Behind a listener's chair stands a slim aluminium tube that carries a pad for the head. This part joins the tube to the platform below.

- Tube: 40 mm outside, 30 mm bore, upright, in aluminium 6061.
- Platform: flat, with four M6 threads on a 64 mm circle round the tube's axis. Its nearest edge is 50 mm from that axis.
- M6 cap screws are tightened from above with the tube in place.
- Load: the head leans on the pad with about 50 N, up to 1,280 mm above the platform.
- The tube has to stand square without a fixture while it is being joined.

Quantity: one a year. Dry indoor room.

The load is small but its lever is long: 50 N × 1.28 m = 64 N m. The screws stand 45 mm apart across the axis, so two of them share 64 / 0.045 = 1.4 kN, about 0.7 kN each, which is little for M6.

The foot is a disc of 84 mm, 10 mm thick, which stays within the platform's edge. The screw heads keep 7 mm from the tube, for the weld and the key, and 5 mm from the rim.

A plug of 29.7 mm rises 15 mm into the tube's bore. With 0.3 mm of play it holds the tube central, but alone it would let it lean by 0.3 / 15, which is 20 mm in each metre. So the tube's end is faced square in the lathe and pressed down on the disc, which keeps the tube square while it is tacked on opposite sides and then welded all round.

Disc and plug are turned from one piece of 6061-T6, the tube's own alloy, so the two weld well. The four 6.6 mm holes are drilled in a jig.

The model, in CadQuery:

```python
"""Upright foot."""

import cadquery as cq

UPRIGHT_D = 40
UPRIGHT_WALL = 5
UPRIGHT_FOOT_D, UPRIGHT_FOOT_T, UPRIGHT_SCREW_R, UPRIGHT_SPIGOT = 84, 10, 32, 30
CLEAR = {3: 3.4, 4: 4.5, 5: 5.5, 6: 6.6, 8: 9, 10: 11, 16: 18}

UPRIGHT_BORE = UPRIGHT_D - 2 * UPRIGHT_WALL
UPRIGHT_PLUG_R = UPRIGHT_BORE / 2 - 0.15

foot = (
    cq.Workplane("XY")
    .circle(UPRIGHT_FOOT_D / 2)
    .extrude(UPRIGHT_FOOT_T)
    .faces("<Z or >Z")
    .edges()
    .chamfer(0.5)
)

spigot = (
    cq.Workplane("XY")
    .circle(UPRIGHT_PLUG_R)
    .extrude(UPRIGHT_FOOT_T + UPRIGHT_SPIGOT / 2)
    .faces(">Z")
    .edges()
    .chamfer(0.5)
)

screws = (
    cq.Workplane("XY")
    .polarArray(UPRIGHT_SCREW_R, 45, 360, 4)
    .circle(CLEAR[6] / 2)
    .extrude(UPRIGHT_FOOT_T)
)

result = foot.union(spigot).cut(screws)
```
